Grease is pressed down through this part into a pump chamber. It also holds a shaft bearing and works a level sensor. Heights are from the housing's rim, angles from the x axis.

- Housing: bore radius 86.3. Six nylon ribs at 30, 75, 150, 210, 255 and 300°, inner ends at radius 81, tops at -3, 2.9 mm wide there and widening 1° a side downward.
- A lip above holds down everything beyond radius 80.
- Bearing: 28 x 8, from -20 to -12, with up to 1 kN sideways. A 17 mm sleeve turns above it.
- Sensor: 10 mm rod at radius 52.3, 45°, up to +1.
- A 10 mm post circles clockwise with its foot at +2.75. Once a turn, push its centre from radius 33 out to 52 by 155°.
- Stiff grease, -20 to 60 °C.
- 2,000 a year.

Holes, bearing seat, ribs and a cam track in one piece call for injection moulding, and glass-filled nylon has the stiffness for the bearing.

The disc is 3 mm thick with eight ribs under it, and 32 holes of 12 and 15 mm let the grease through. One of the 12 mm holes clears the sensor by 1 mm all round.

The disc rests on the housing's ribs. Its rim is notched 0.06 mm narrower than they are, so it wedges without play and passes the bearing's side load to them. Their uneven spacing lets it go on one way only, which keeps the ridge in step with the sensor.

The bearing's seat is moulded undersize and bored to 27.94 mm for a press fit. Above it the opening narrows to 23 mm, 3 mm clear of the sleeve.

The ridge is 8 mm high, an arc of 30 mm radius set 17 mm off centre. Its outer face climbs from radius 24 to 47, and half the post's width makes up the 52.

CAD program (CadQuery, mm):

```python
"""Perforated plate."""

import cadquery as cq

DRAFT = 1
PRESS = 0.06
DECK_Z = 147
TOP_Z = 176
BOWL_R = 86.4
KEY_RIBS, KEY_RIB_W = (30, 75, 150, 210, 255, 300), 3.8  # unevenly spaced, so that the perforated plate goes on one way only
BEARING_Z = 156
BEARING_H = 8
RIDGE_X, RIDGE_ANGLE, RIDGE_R, RIDGE_H, RIDGE_ARC = 17, 155, 30, 8, 128  # the control cam


def key_ribs(width):
    """The ribs in the bowl that carry, centre and key the perforated plate."""
    rib = (
        cq.Workplane("XY", origin=(0, 0, DECK_Z))
        .center(BOWL_R - 2.5, 0)
        .rect(7, width)
        .extrude(TOP_Z - 3 - DECK_Z, taper=DRAFT)
    )
    return [rib.rotate((0, 0, 0), (0, 0, 1), a) for a in KEY_RIBS]


HUB_END, BEARING_SEAT = BEARING_Z - TOP_Z, 27.94  # for a 6001


def perforated_moulding():
    """z = 0 is its top. Grease is pressed through its windows, and its ridge swings the level flap out once a turn."""
    hub, rim = HUB_END, BOWL_R - 0.6
    plate = (
        cq.Workplane("XZ")
        .polyline([
            (11.5, 0), (rim, 0), (rim - 0.15, -8), (rim - 3, -8), (rim - 3.2, -3), (18, -3), (17.6, hub), (13.6, hub),
            (13.5, hub + BEARING_H), (12.6, hub + BEARING_H), (12.4, -3), (11.5, -3),
        ])
        .close()
        .revolve(360, (0, 0), (0, 1))
    )

    rib = (
        cq.Workplane(cq.Plane((0, 0, -3), (1, 0, 0), (0, 0, -1)))
        .center((16 + rim - 2) / 2, 0)
        .rect(rim - 2 - 16, 2.8)
        .extrude(4.8, taper=DRAFT)
    )
    for i in range(8):
        plate = plate.union(rib.rotate((0, 0, 0), (0, 0, 1), 22.5 + 45 * i))

    for radius, count, d in ((32, 8, 15), (52.3, 8, 12), (70, 16, 15)):
        windows = (
            cq.Workplane("XY")
            .polarArray(radius, 11.25 * (count == 16), 360, count)
            .circle(d / 2)
            .extrude(-3)
        )
        plate = plate.cut(windows)

    for rib in key_ribs(KEY_RIB_W - PRESS):  # the notches wedge on the housing's ribs, without play
        plate = plate.cut(rib.translate((0, 0, -TOP_Z)))

    ridge = (
        cq.Workplane("XZ")
        .polyline([(RIDGE_R - 3, 0), (RIDGE_R, 0), (RIDGE_R - 0.15, RIDGE_H), (RIDGE_R - 2.85, RIDGE_H)])
        .close()
        .revolve(RIDGE_ARC, (0, 0), (0, 1))
        .translate((RIDGE_X, 0, 0))
        .rotate((0, 0, 0), (0, 0, 1), RIDGE_ANGLE)
    )
    return plate.union(ridge)


bearing_seat = cq.Workplane("XY", origin=(0, 0, HUB_END)).circle(BEARING_SEAT / 2).extrude(BEARING_H)

result = perforated_moulding().cut(bearing_seat)
```
